The middle of a rover's wheel needs a cover that hides the hub and its end screw. The steel rim's outer face is flat out to 70 mm from the wheel's axis, and the hub's parts stay at least 0.5 mm below it. Four M8 wheel nuts, 13 mm across the flats and 15 mm across the corners, sit on a 76 mm circle. Each bears on a cone in the rim itself, and nothing may come between them. The nuts must come off with a normal socket while the cover stays in place; their flats run from 1 to 10 mm above the rim. Mud, rain and pressure washers reach it. With four on each rover, 200 a year are needed.

Since the nuts must clamp the rim directly, the cover can't be held by them. It is trim, and is bonded to the rim with foam tape outside the nuts.

That fixes the size. The nut holes reach out to 46 mm from the axis and the flat face ends at 70. A disc of 128 mm diameter leaves room for a 12 mm wide ring of tape between them and stays on the flat.

The four holes are 16 mm, so a nut passes with 0.5 mm to spare at its corners. On 0.6 mm tape, a 2 mm disc ends 2.6 mm above the rim. That leaves about 7 mm of the nut's flats for a socket, which needn't enter the hole.

It is cut flat by laser from 5052 aluminium, which doesn't rust when stones chip the powder coat. No bend or machining is needed.

The model, in CadQuery:

```python
"""Centre disc. Trim that is taped to the rim, outside the nuts' grip.

z = 0 is the disc's back, which lies on the tape, 0.6 mm above the rim's outer face; z points away from the rim.
"""

import cadquery as cq

ALLOY = 2  # thickness of the aluminium sheet
DISC_D = 128
STUD_CIRCLE = 76
STUD_ANGLE = 8
DISC_HOLE = 16


disc = (
    cq.Workplane("XY")
    .circle(DISC_D / 2)
    .polarArray(STUD_CIRCLE / 2, STUD_ANGLE, 360, 4)
    .circle(DISC_HOLE / 2)
    .extrude(ALLOY)
)

result = disc
```
